- Fixed end for the tension spring of a robot's road wheel.
- It stands square on the back of a 3 mm frame plate, at a 3.4 mm hole. That face is the datum.
- The spring's eye is closed, 6.4 mm inside, of 1.8 mm wire. It lies 6 mm from the plate and is drawn over the free end once the plate is in place.
- The pull is sideways, 25 N at rest and 69 N at full wheel travel, and the eye rocks a few degrees as the wheel moves.
- It mustn't shed the spring on rough ground.
- Exposed to grit and damp.
- 1,600 a year, so it should come off the bar complete or nearly so.

This is a plain 6 mm stainless 303 stub, 11 mm long, tapped, grooved and parted off bright bar of its own diameter. No outside turning is needed except the groove and the end chamfers.

Six millimetres lets the 6.4 mm eye pass over the head. The groove is 5 mm across and 2 mm wide, centred 6 mm from the plate, and the 4 mm of head beyond it keeps the eye from walking off.

An M3 thread, 7 mm deep, takes a screw through the plate's hole. It reaches under the groove, where 1 mm of wall is left round it. That is enough, because the pull acts right there and bends that section very little. At the plate the moment is 69 × 6 = 414 N·mm. Over the foot's 2.7 mm radius inside its chamfer that asks about 150 N of the screw, well within an M3's clamping force.

The model, in CadQuery:

```python
"""Spring anchor. Screwed to the back of the outer side plate, which is z = 0"""

import cadquery as cq

PITCH = {2.5: 0.45, 3: 0.5, 4: 0.7, 5: 0.8}
M3_DEEP = 7
OUTER_PLATE_Y = 205
HOOK_D = 5
HOOK_WIDE = 2
SPRING_Y = OUTER_PLATE_Y - 6
ANCHOR_LONG = 11
HOOK_LAND = 6


def tapped(d, deep):
    """A blind tapped hole, down from z = 0, with its pilot hole and the drill's point."""
    core, floor = (d - PITCH[d]) / 2, deep + 3 * PITCH[d]
    return (
        cq.Workplane("XZ")
        .polyline([(0, 0), (0, -floor - 0.6 * core), (core, -floor), (core, -deep), (d / 2, -deep), (d / 2, 0)])
        .close()
        .revolve(360, (0, 0, 0), (0, 1, 0))
    )


def hook_groove(z):
    """The corners of the groove for a spring's hook."""
    return [(d / 2, z + side * HOOK_WIDE / 2) for d, side in ((HOOK_LAND, -1), (HOOK_D, -1), (HOOK_D, 1), (HOOK_LAND, 1))]


r = HOOK_LAND / 2
anchor = (
    cq.Workplane("XZ")
    .polyline([(0, -ANCHOR_LONG), (r, -ANCHOR_LONG), *hook_groove(SPRING_Y - OUTER_PLATE_Y), (r, 0), (0, 0)])
    .close()
    .revolve(360, (0, 0, 0), (0, 1, 0))
    .faces("<Z").edges().chamfer(0.5)
    .faces(">Z").edges().chamfer(0.3)
    .cut(tapped(3, M3_DEEP))
)

result = anchor
```
